Two steel cheeks, each 2.5 mm thick and 35 mm apart over their outer faces, carry a lever that rocks 12.5° between them in a car door check. The part wanted is the lever's axle, which must also stay in place for good without clamping the lever. It passes through a 7 mm hole in the rear cheek, two 7 mm holes in the lever and a 6 mm hole in the front cheek, and is fitted from the rear. When the door hits its stop the lever pulls across it with 3.8 kN, shared by both cheeks. It is greased once, sits in a damp door, and is needed 40,000 times a year.

An axle that is closed by force tends to squeeze what it carries, so this rivet has a shoulder. Its 6.8 mm body runs 32.5 mm from the head to the inner face of the front cheek. There it steps down to 5.8 mm, and the end is rolled over outside. Only the front cheek is gripped, between shoulder and rolled rim; the lever stays free.

The rim is 8.6 mm across on a 6 mm hole, and the head 10 mm on a 7 mm hole. A 4.2 mm hollow makes the end easy to roll. It ends 2.3 mm inside the 2.5 mm cheek, so the section in shear is solid: 3,800/(2 × 26.4) = 72 MPa.

That low stress allows a soft steel that can be rolled: 23MnB4, cold-headed from wire and zinc-plated.

The part in CadQuery (millimetres):

```python
"""Pivot rivet."""

import cadquery as cq

SHEET = 2.5
PIN_HOLE, PIVOT_HOLE, PIN_PLAY = 6, 7, 0.2
WIDTH = 35
PIN_D = PIN_HOLE - PIN_PLAY
HEAD_HEIGHT = 1.5
HEAD_R = 0.5
UNDER_HEAD_R = 0.2
RIVET_D, RIVET_HEAD_D = PIVOT_HOLE - PIN_PLAY, 10  # its shoulder bears on the front cheek and leaves the lever free
HOLLOW_D, HOLLOW_DEPTH, HOLLOW_CONE, CURL_D, CURL_HEIGHT, CURL_R = 4.2, 1.5, 0.8, 8.6, 1.2, 1

grip = WIDTH
head_d = RIVET_HEAD_D
body_d = RIVET_D

top = [(0, HEAD_HEIGHT), (head_d / 2, HEAD_HEIGHT), (head_d / 2, 0), (body_d / 2, 0)]
shoulder = [(body_d / 2, SHEET - grip), (PIN_D / 2, SHEET - grip)]
rolled = [(PIN_D / 2, -grip), (CURL_D / 2, -grip), (CURL_D / 2, -grip - CURL_HEIGHT), (HOLLOW_D / 2, -grip - CURL_HEIGHT)]
hollow = [(HOLLOW_D / 2, HOLLOW_DEPTH - grip), (0, HOLLOW_DEPTH + HOLLOW_CONE - grip)]


def under_head(edge):
    """Whether an edge is the corner between the head and the body."""
    return edge.geomType() == "CIRCLE" and abs(edge.Center().z) < 1e-3 and abs(edge.radius() - body_d / 2) < 1e-3


pin = (
    cq.Workplane("XZ")
    .polyline(top + shoulder + rolled + hollow)
    .close()
    .revolve(360, (0, 0, 0), (0, 1, 0))
)
pin = pin.edges(">Z").fillet(HEAD_R)
pin = pin.edges().filter(under_head).fillet(UNDER_HEAD_R)
pin = pin.edges("<Z").fillet(CURL_R)

result = pin
```
